Inside a drive tray's latch, this part holds the shut lever and lets go when a button is pressed. Take x and y from its pivot axis, y rearward, z from mid-height.

Its bearings are two slots 1.8 mm wide, open to the rear, in walls whose inner faces are 8.4 apart; the space over both slots is 11.1. The button's 2.2 stem pushes rearward at x -8, starting from y -6.45, for 1.6. A compression spring, 3.0 bore, sits behind on the same line, between this part and a wall at y 1.55. It is 6.0 long when fitted and gives 2 to 4 N.

The lever's lip is 3.6 high. Its tip is at x -0.5 and its front face at y -8.1. A pull on the lever loads it forward with 20 N. When the lever is slammed shut the lip arrives from the front and must pass by itself. 500 cycles without grease; 300,000 a year.

The push comes from the front and the lip must be cleared sideways, so this is a bell crank. It is moulded in acetal, which slides without grease, in two plain halves.

The hook's square face lies at y -8.4 and overlaps the lip by 1.2. The overlap's middle is only 0.1 from the pivot's line, so the 20 N pull hardly turns the pawl. A push of 1.6 on the arm turns it about 13 degrees and moves the hook 1.9, clear of the lip. The hook's front is a ramp, which lets the lip push it aside on shutting.

The hook's neck is 2.4 × 3.6. At 20 N, 2.2 off its middle, it sees 44 / 3.5 + 2 = 15 MPa, low for acetal. Trunnions of 1.6 drop into the slots from behind. A tapered peg on the arm wedges into the spring's end coil, so both go in together.

The part in CadQuery (millimetres):

```python
"""Pawl. A bell crank: the button presses its arm back, and the hook swings clear of the lever's lip."""

import math

import cadquery as cq

DRAFT = 0.6
BEARING_H = 8.4
BUTTON_X = -25
PLAY = 0.15
PAWL_X = -17
PAWL_H = 3.6
HUB_D = 2.8
TRUNNION_D = 1.6
TRUNNION_H = 10.8
ARM_END, ARM_FRONT, ARM_BACK = -9.9, -6.45, -4.45  # the button's arm, from the pawl's axis
HOOK_TIP, HOOK_THROAT, HOOK_BACK, HOOK_FRONT, CATCH_Y = 0.7, -0.9, -3.3, -9.95, -8.4  # the hook, likewise
COIL_D = 3.8
COIL_WIRE = 0.4


def outline(corners, height):
    """A polygon's plate, centred on XY; a corner's third number is its radius."""
    plate = cq.Workplane("XY", origin=(0, 0, -height / 2)).polyline([c[:2] for c in corners]).close().extrude(height)
    for x, y, radius in [c for c in corners if len(c) == 3]:
        plate = plate.edges("|Z").edges(cq.selectors.NearestToPointSelector((x, y, 0))).fillet(radius)
    return plate


pawl = outline([(1.1, -0.7), (HOOK_THROAT, -5.6, 1), (HOOK_THROAT, CATCH_Y, 0.2), (HOOK_TIP, CATCH_Y), (HOOK_TIP, CATCH_Y - 0.3),
                (HOOK_TIP - 1, HOOK_FRONT, 0.4), (HOOK_BACK, HOOK_FRONT, 0.8), (HOOK_BACK, ARM_FRONT, 0.6),
                (ARM_END, ARM_FRONT, 0.8), (ARM_END, ARM_BACK), (-4, ARM_BACK, 1), (-1.1, 0.7)], PAWL_H)

hub_h = BEARING_H / 2 - PLAY
hub_end_r = HUB_D / 2 - hub_h * math.tan(math.radians(DRAFT))
hub = (
    cq.Workplane("XZ")
    .polyline([(0, -hub_h), (hub_end_r, -hub_h), (HUB_D / 2, 0), (hub_end_r, hub_h), (0, hub_h)])
    .close()
    .revolve(360, (0, 0), (0, 1))
)
trunnions = cq.Workplane("XY", origin=(0, 0, -TRUNNION_H / 2)).circle(TRUNNION_D / 2).extrude(TRUNNION_H)

# The spring's end coil wedges on this peg
peg_x, peg_h = BUTTON_X - PAWL_X, 1.2
peg_r = COIL_D / 2 - COIL_WIRE + 0.02
peg_end_r = peg_r - peg_h * math.tan(math.radians(10))
peg = (
    cq.Workplane("XY")
    .moveTo(peg_x, ARM_BACK)
    .lineTo(peg_x + peg_r, ARM_BACK)
    .lineTo(peg_x + peg_end_r, ARM_BACK + peg_h)
    .lineTo(peg_x, ARM_BACK + peg_h)
    .close()
    .revolve(360, (peg_x, 0), (peg_x, 1))
)

result = pawl.union(hub).union(trunnions).union(peg)
```
